Twelve used pipette tips must come off their fixed nozzles under one thumb, and this part pushes on their rims as it slides 5.5 mm down. It sits in a pocket 109.2 by 8.2 mm and 1.5 mm deep in the underside of a PC-ABS band, with a slot 104 by 5 mm through the pocket's floor for the nozzles; the seated tips, at 9 mm pitch, have their rims (5.4 mm across, 3.6 mm bore) 9.5 mm below that underside, and the nozzles taper from 3.5 mm across at the pocket to 3.3 mm at the rims. Each tip is expected to resist with 3.8 N, fading to nothing over 0.6 mm, and of the 25 N allowed at the thumb, springs take about 5 N; the labs clean with 70% ethanol, and we need 5,000 parts a year.

Pushing all twelve tips at once would take 12 × 3.8 = 46 N, and only about 20 N is left for them. So the tips have to start in turn.

Twelve sleeves hang from one plate, and their ends rise in 0.3 mm steps from the outer pair to the middle pair. The gap to the rims grows from 0.5 to 2.0 mm. When one pair starts, the pair before it is half free and the one before that is loose: 2 × 3.8 + 2 × 1.9 = 11.4 N. Working in pairs keeps the push centred, and the last pair still gets 3.5 mm of travel.

The sleeves reach 9.0 to 7.5 mm below the band. At their ends they are 5.5 mm across with a 3.7 mm bore, which covers nearly all of the rim and clears the nozzle by 0.2 mm all round. The bores widen upward, as the nozzles do, so twelve core pins draw out through the plate.

The plate is 1.5 mm thick and lies flush in the pocket, whose floor backs it all round the slot. I mould it in PC-ABS so that solvent cement bonds it to the band; its resistance to ethanol is to be tested.

CAD program (build123d, mm):

```python
"""Stripper. Heights count from the top of the band, 12.5 mm above its underside; Z points up."""

from math import radians, tan
from build123d import *

def row(count, pitch):
    return [pitch * (i - (count - 1) / 2) for i in range(count)]


DRAFT = 0.6
CHANNELS, PITCH = 12, 9  # one row of a 96-well plate
CHANNEL_X = row(CHANNELS, PITCH)
BAND_H = 12.5
STRIPPER_T = 1.5
STRIPPER_SIZE = (109, 8)
STRIPPER_END = -21.5
TERRACE = 0.3  # the stripper starts the tips pair by pair, from the outside in
STRIPPER_ENDS = [STRIPPER_END + TERRACE * min(i, CHANNELS - 1 - i) for i in range(CHANNELS)]
CUT = Mode.SUBTRACT


def turned(*points):
    """An outline of (r, z) points, turned about Z."""
    with BuildPart() as part:
        with BuildSketch(Plane.XZ):
            Polygon(*points, align=None)
        revolve()
    return part.part


def peg(d, start, end, draft=DRAFT):
    """A round boss or hole along Z, d across at start, that narrows toward end."""
    return turned((0, start), (d / 2, start), (d / 2 - abs(end - start) * tan(radians(draft)), end), (0, end))


def pad(width, length, start, end, corner=0, draft=DRAFT):
    """A rectangular block or pocket along Z that narrows from start toward end."""
    with BuildPart() as part:
        with BuildSketch(Plane.XY.offset(start)):
            RectangleRounded(width, length, corner) if corner else Rectangle(width, length)
        extrude(amount=end - start, taper=draft)
    return part.part


with BuildPart() as stripper:
    add(pad(*STRIPPER_SIZE, STRIPPER_T - BAND_H, -BAND_H, 2))
    for x, end in zip(CHANNEL_X, STRIPPER_ENDS):
        with Locations((x, 0)):
            add(peg(5.7, -BAND_H, end))
            add(peg(3.9, STRIPPER_T - BAND_H, end), mode=CUT)

result = stripper.part
```
